A 57 mm loudspeaker of 48 g lies face down in a seat 2 mm deep in a toy's body, and this part must keep it on its seat without buzzing, also when the packed toy takes a shock of 25 g. Two posts, 5.2 mm across and bored for 2.6 mm screws, stand 34 mm to each side of the speaker's axis; their tops are 1.35 mm above the flat back of the magnet, which is 32 mm across, and a foam pad of 24 × 8 mm, 2 mm thick when free, goes between. The toy sells 50,000 a year and has one speaker.

A bar across the magnet is enough: 77 × 9 mm, 2 mm thick, with a 2.9 mm hole over each post. Screwed down flat, it squeezes the foam from 2 to 1.35 mm, and that preload stops the buzz.

A shock of 25 g makes 0.048 × 25 × 9.81 = 11.8 N. Spread over the 24 mm pad, it bends the bar with 5.9 × 28 = 165 N·mm and stresses the rib's edge to about 16 MPa. ABS takes that with ease.

The rib, 4 mm high and 60 mm long, is there for stiffness. It raises the section from 6 to 46.5 mm⁴, so that with ABS at 2200 MPa, 11.8 N bows the bar by 0.7 mm. With the foam crushed from 1.35 to 0.5 mm as well, the speaker lifts 0.7 + 0.85 = 1.6 mm and stays in its seat. A rib 2 mm high gives 15 mm⁴, which keeps the foam pressed at rest but is too little for the shock: the bar bows by 2.2 mm, and with the foam crushed as far, the speaker lifts 2.2 + 0.85 = about 3 mm, which is out of its seat, and can come down on the edge. The rib stops short of the screws, which leaves their heads a flat seat. The bar moulds in a plain two-part tool.

CAD program (build123d, mm):

```python
"""Speaker clamp."""

import math
from build123d import *

DRAFT = 0.7
BIG, SMALL = 3.0, 2.6  # tapping screws in housings and in mechanisms
CLEAR = {BIG: 3.3, SMALL: 2.9}
CLAMP_SPAN = 68
CLAMP_WIDE = 9
CUT = Mode.SUBTRACT


def brick(xs, ys, root, tip, on=Plane.XY, taper=DRAFT):
    """A rib or pocket, xs by ys at its tip and wider toward its root."""
    (x0, x1), (y0, y1), long = sorted(xs), sorted(ys), abs(tip - root)
    grow = long * math.tan(math.radians(taper))
    low, high = (grow, 0) if tip > root else (0, grow)
    corner = Plane((x0 - low, y1 + low, min(root, tip)), x_dir=(1, 0, 0), z_dir=(0, -1, 0))
    wedge = Solid.make_wedge(x1 - x0 + 2 * low, long, y1 - y0 + 2 * low, low - high, low - high, x1 - x0 + low + high, y1 - y0 + low + high, corner)
    return on.location * wedge


def rib(xs, ys, root, tip, on=Plane.XY, taper=DRAFT, mode=Mode.ADD):
    add(brick(xs, ys, root, tip, on, taper), mode=mode)


with BuildPart() as part:
    with BuildSketch():
        SlotCenterToCenter(CLAMP_SPAN, CLAMP_WIDE)
        with GridLocations(CLAMP_SPAN, 0, 2, 1):
            Circle(CLEAR[SMALL] / 2, mode=CUT)
    extrude(amount=2)
    rib((-CLAMP_SPAN / 2 + 4, CLAMP_SPAN / 2 - 4), (-0.6, 0.6), 2, 6)  # high enough to hold the speaker in its seat in a shock

result = part.part
```
